Two joints of a robot arm are driven by hollow motors, each built round a bought stator. The frame holds that stator and joins the motor's front flange to its rear bell. Needed: 3,000 a year.

Distances run back from the flange's rear face, on the motor's axis.
- Flange: centring rim of 88 mm, 2 mm long.
- Stator: 85 mm outside, 23 or 18 mm long, rear end at 32. Its windings, 81 mm across, reach 5.5 mm further.
- Rear bell: seats at 45 with a spigot of 82.5 mm.
- Four M4 screws tie bell to flange on a 96 mm circle, the first at 22.5°.
- Power connector at 0°, centred at 37: flange 12 × 26 mm, two M3 screws 19 mm apart across the axis, 9 mm lead hole.
- A neighbouring motor's plate comes within 53 mm of the axis.
- Load: 4.3 N m on the stator, 215 N of thrust either way, and the motor's heat.

Stator, flange and bell must share one axis, so this is a turned ring with all three seats concentric. Aluminium 6061 tube leads the heat out and keeps a moving arm light.

The stator is bonded into a bore 0.05 mm larger than itself, against a ledge at 32 mm that sets its place. At 4.3 N m the bond carries about 100 N over at least 4,800 mm², some 0.02 MPa, so no key is needed. Behind the ledge the bore is 82.5 mm, which clears the windings and centres the bell.

The outside is 104 mm. That leaves 1.75 mm of metal outside the tie screws' holes and stays 1 mm clear of the neighbouring plate.

One flat, milled 50.3 mm from the axis, seats the connector. It is 26.4 mm wide on the round, just enough for the 26 mm flange. The lead hole comes out behind the stator, where the winding ends are.

The part in CadQuery (millimetres):

```python
"""Motor frame. z runs forward on the motor's axis; the flange's rear face is at z = -15, and the rear bell's seat, 45 mm behind it, at z = -60."""

import math
import cadquery as cq


def circle(pcd, count, start=0, x=0):
    """Places on a bolt circle."""
    turns = [math.radians(start + 360 * k / count) for k in range(count)]
    return [(x + pcd / 2 * math.cos(a), pcd / 2 * math.sin(a)) for a in turns]


def pairs(*places):
    """Each place and its mirror image in y."""
    return [(x, side * y) for x, y in places for side in (-1, 1)]


def tan(degrees):
    return math.tan(math.radians(degrees))


PITCH = {3: 0.5, 4: 0.7, 5: 0.8, 6: 1, 8: 1.25}
CLEAR = {3: 3.4, 4: 4.5, 5: 5.5, 6: 6.6, 8: 9, 10: 11}
LEAD_IN = 0.5
FLANGE_BACK = -15
TIE_SCREWS = circle(96, 4, 22.5)
FRAME_D, FRAME_REGISTER, FRAME_BORE, FRAME_END, REGISTER = 104, 88, 82.5, -60, 2
STATOR_D = 85
STATOR_SEAT = -47
LEAD_HOLE = 9
MOTOR_LEAD = -52
FRAME_FLAT = 50.3
FLAT_W = 20
RECEPTACLE = (12, 26)
RECEPTACLE_T = 3
RECEPTACLE_SCREWS = pairs((0, 9.5))


def chamfered(profile):
    """A turned profile of (radius, z); a third number chamfers that corner."""
    out = []
    for k, corner in enumerate(profile):
        for other in (profile[k - 1], profile[(k + 1) % len(profile)]) if len(corner) > 2 else ():
            part = corner[2] / math.dist(corner[:2], other[:2])
            out.append(tuple(a + (b - a) * part for a, b in zip(corner[:2], other[:2])))
        out += [corner] * (len(corner) == 2)
    return out


def turned(profile):
    """The profile revolved about z."""
    return cq.Workplane("XZ").polyline(chamfered(profile)).close().revolve(360, (0, 0), (0, 1))


def drill_depth(size, depth):
    """How deep a blind thread is drilled."""
    return depth + 3 * PITCH[size]


def tapped(size, depth):
    """A blind tapped hole that goes down from the origin, with the tap drill's run-out and point."""
    core, deep = (size - PITCH[size]) / 2, drill_depth(size, depth)
    return turned([(0, 0), (size / 2, 0), (size / 2, -depth), (core, -depth), (core, -deep), (0, -deep - core * tan(20))])


GLUE = 0.05
FRAME_PROFILE = [(FRAME_BORE / 2, FRAME_END, LEAD_IN), (FRAME_D / 2, FRAME_END, LEAD_IN), (FRAME_D / 2, FLANGE_BACK, LEAD_IN), (FRAME_REGISTER / 2, FLANGE_BACK, LEAD_IN),
                 (FRAME_REGISTER / 2, FLANGE_BACK - REGISTER - 0.5), ((STATOR_D + GLUE) / 2, FLANGE_BACK - REGISTER - 0.5, LEAD_IN), ((STATOR_D + GLUE) / 2, STATOR_SEAT),
                 (FRAME_BORE / 2, STATOR_SEAT)]


def socket_seat(plane, wall):
    """What is cut for a motor socket, whose seat is the plane: a flat, and the hole for its leads."""
    flat = cq.Workplane(plane).rect(FLAT_W, 2 * RECEPTACLE[1]).extrude(RECEPTACLE_T)
    leads = cq.Workplane(plane).circle(LEAD_HOLE / 2).extrude(-(wall + 1))
    return flat.union(leads)


POWER_SEAT = cq.Plane(origin=(FRAME_FLAT, 0, MOTOR_LEAD), xDir=(0, 0, -1), normal=(1, 0, 0))
SOCKET_THREAD = 6

tie_holes = cq.Workplane("XY").pushPoints(TIE_SCREWS).circle(CLEAR[4] / 2).extrude(FRAME_END)
thread = tapped(3, SOCKET_THREAD).val()
socket_threads = (
    cq.Workplane(POWER_SEAT)
    .pushPoints(RECEPTACLE_SCREWS)
    .eachpoint(lambda place: thread.moved(place), useLocalCoordinates=True)
)

result = (
    turned(FRAME_PROFILE)
    .cut(tie_holes)
    .cut(socket_seat(POWER_SEAT, FRAME_FLAT - FRAME_BORE / 2))
    .cut(socket_threads)
)
```
